- Job: pushes a 4 kg bait boat at 1 m/s, together with a partner on the other side. Seen from astern it turns clockwise to go ahead; it also runs astern.
- Drive: 16 mN m at 5,300 rpm, 20 mN m at peak.
- Datum: the front face, on the shaft's axis. The shaft's M3 thread reaches 5.5 mm aft of it. An M3 lock nut, 5.5 mm across flats, bears against it from ahead.
- Surroundings: a tunnel above and a guard below, both of 23 mm radius about the axis. The guard ends 18 mm aft of the datum.
- Hazards: weed, grit, a knock from a twig.
- It must come off with hand tools.
- 20,000 a year.

A direct drive at 5,300 rpm wants a small propeller of low pitch. It is 38 mm across, which leaves 4 mm to tunnel and guard for weed to pass. The pitch is 26 mm: 88 turns a second x 0.026 = 2.3 m/s without slip, so at 1 m/s there is ample slip to make thrust. The speed still has to be proven afloat.

Three right-handed blades, 14 mm wide, do not overlap when seen along the axis, so a mould that opens straight releases them. Glass-filled nylon keeps thin blades stiff and survives knocks. Measured square to the blade, they thin from about 1.5 mm at the hub (2.1 mm along the axis, as the helix stands at 44 degrees there) to 1.1 mm near the tip, and at the edges to 0.3 mm by the hub and 0.4 mm toward the tip (0.4 mm along the axis throughout). The section is a cambered lens, fuller on the front.

Brass takes the lock nut's pull better than a thread in nylon, so the hub is moulded over a knurled brass M3 insert 6 mm long. At 8.6 mm the hub leaves 2 mm of nylon around it. A rounded tail brings the hub to 15 mm, inside the guard.

The model, in FreeCAD:

```python
"""Starboard propeller."""

import FreeCAD as App
import Part
from FreeCAD import Vector
from math import atan2, cos, degrees, radians, sin, tan

DRAFT = 1.5
INSERT_D, INSERT_L, INSERT_KNURL, INSERT_TEETH, INSERT_GROOVE = 4, 6, 4.6, 12, 1.6
PROP_D, PROP_PITCH, BLADES, BLADE_W, BLADE_Y, HUB_D, HUB_L, HUB_TAIL = 38, 26, 3, 14, 5, 8.6, 10, 5
BLADE_L, BLADE_T, BLADE_EDGE, BLADE_CAMBER = 16.5, (2.2, 1.1), 0.4, 0.7  # outline's length; thickest at root and tip, along the axis; at the edges, likewise; the back's share of the swell


def lean(height, angle=DRAFT):
    return abs(height) * tan(radians(angle))


def polar(radius, angle):
    return Vector(cos(radians(angle)), sin(radians(angle)), 0) * radius


def blade_section(hand, angle):
    """The cut across a blade at that angle round its outline from the tip: a cambered lens on the helix, with a narrow land at each edge."""
    x, half = PROP_D / 2 - BLADE_L / 2 * (1 - cos(radians(angle))), BLADE_W / 2 * sin(radians(angle))
    swell = (BLADE_T[1] + (BLADE_T[0] - BLADE_T[1]) * (PROP_D / 2 - x) / BLADE_L - BLADE_EDGE) * min(1, 5 * half / BLADE_W)
    chord = [k / 4 for k in range(-4, 5)]
    back, face = ([Vector(x, u * half, hand * PROP_PITCH * degrees(atan2(u * half, x)) / 360 - BLADE_Y + way * (BLADE_EDGE / 2 + share * swell * (1 - abs(u) ** 3))) for u in chord]
                  for way, share in ((1, BLADE_CAMBER), (-1, 1 - BLADE_CAMBER)))
    back_curve, face_curve = Part.BSplineCurve(), Part.BSplineCurve()
    back_curve.interpolate(Points=back, Parameters=chord)
    face_curve.interpolate(Points=face[::-1], Parameters=chord)
    return Part.Wire([back_curve.toShape(), Part.makeLine(back[-1], face[-1]), face_curve.toShape(), Part.makeLine(face[0], back[0])])


def make_propeller_insert():
    """Bought. Its knurl takes the torque and its groove the thrust."""
    points = [polar((INSERT_D if k % 2 else INSERT_KNURL) / 2, 180 * k / INSERT_TEETH) for k in range(2 * INSERT_TEETH)]
    knurl = Part.Face(Part.makePolygon(points + points[:1])).extrude(Vector(0, 0, -INSERT_L))
    return knurl.cut(make_sleeve(INSERT_D - 0.2, 2 * INSERT_D, -(INSERT_L + INSERT_GROOVE) / 2, (INSERT_GROOVE - INSERT_L) / 2))


def make_sleeve(bore, d, z0, z1):
    base = Vector(0, 0, z0)
    return Part.makeCylinder(d / 2, z1 - z0, base).cut(Part.makeCylinder(bore / 2, z1 - z0, base))


hand = 1

blade = Part.makeLoft([blade_section(hand, angle) for angle in range(160, 0, -10)], True, False, False, 8)

# The tail's arc leaves the hub's side along the axis
tail_r = ((HUB_D / 2) ** 2 + HUB_TAIL ** 2) / HUB_D
tail_angle = atan2(HUB_D / 2, HUB_TAIL)  # half of the arc's sweep
tail, shoulder = Vector(0, 0, -HUB_L - HUB_TAIL), Vector(HUB_D / 2, 0, -HUB_L)
middle = Vector(HUB_D / 2 - tail_r * (1 - cos(tail_angle)), 0, -HUB_L - tail_r * sin(tail_angle))
sides = Part.makePolygon([tail, Vector(0, 0, 0), Vector(HUB_D / 2, 0, 0), shoulder])
profile = Part.Wire(sides.Edges + [Part.Arc(shoulder, middle, tail).toShape()])
hub = Part.Face(profile).revolve(Vector(0, 0, 0), Vector(0, 0, 1), 360)

part = hub.fuse([blade.rotated(Vector(0, 0, 0), Vector(0, 0, 1), 360 * k / BLADES) for k in range(BLADES)])

# The insert's seat, and a cored hole beyond it that narrows toward the tail
core_l = HUB_L + HUB_TAIL - 3 - INSERT_L
core = Part.makeCone(2.4 / 2, 2.4 / 2 - lean(core_l), core_l, Vector(0, 0, -INSERT_L), Vector(0, 0, -1))
result = part.cut([make_propeller_insert(), core])
Part.show(result)
```
